We need a stop across the open end of a toy's tray. Wooden balls of 46 mm and 35 g roll into it at about 0.4 m/s and must stay in, while a baby's hand still gets over it.

Datum: the tray floor, and the plane where the balls should stop. The side walls' inner faces are 136 mm apart. They are 35 mm high and run 14 mm forward of the stop plane. Each has a vertical groove 5.5 mm deep and 5.2 mm wide, centred 2.5 mm in front of the stop plane. It rises from the floor to 27.6 mm and ends in a full radius. The floor is flat and can be glued to.

Children will pull the rail: allow 90 N forward at mid-span. It is chewed and wiped. Yearly need: 20,000.

A ball's centre rides 23 mm above the floor, so a 34 mm rail stops it without letting it climb, and stays just under the side walls.

I rout it from 9 mm birch plywood and varnish it. Pulled at the middle with 90 N, it sees 90 × 136/4 / (34 × 9²/6) = 6.7 MPa, well under the 30 MPa or more that the plywood takes.

Each end has a tongue 5 mm thick, 5 mm long and 22 mm high, flush with the stop face. Rebating sets the fit whatever the sheet's thickness. The two tongues share the pull at 90 / (2 × 22 × 5) = 0.4 MPa in shear. A 3 mm cutter radius stays at the root above each tongue, and the groove is tall enough to clear it. The full-width rail above covers the groove's round end. The top is rounded to 1.5 mm on both faces, as are the front ends.

The model, in CadQuery:

```python
"""Front rail."""

import cadquery as cq

MEDIUM = 9
EDGE_R, EASE_R = 1.5, 1
TONGUE_T, TONGUE_L = 5, 5  # rebated to this thickness, so that the fit is the same on any sheet
SHOULDER_R = 3  # root of a stopped tongue
INNER_WIDTH = 136
RAIL_H = 34
TENON_H = 22
PANEL_W = INNER_WIDTH + 2 * TONGUE_L
FROM_EDGE = (True, False)

# stopped tongues
tongues = (
    cq.Workplane("XZ")
    .rect(INNER_WIDTH, RAIL_H, centered=FROM_EDGE)
    .extrude(TONGUE_T)
    .union(cq.Workplane("XZ").rect(PANEL_W, TENON_H, centered=FROM_EDGE).extrude(TONGUE_T))
    .edges("|Y and (not (<X or >X or <Z or >Z))")
    .fillet(SHOULDER_R)
)

rail = (
    cq.Workplane("XZ")
    .rect(INNER_WIDTH, RAIL_H, centered=FROM_EDGE)
    .extrude(MEDIUM)
    .union(tongues)
    .edges("(|X and >Z) or (|Z and <Y)")
    .fillet(EDGE_R)
)

# The edge that leads each tongue into its groove.
rail = rail.edges("|Z and (<X or >X)").edges("<Y").fillet(EASE_R)

result = rail
```
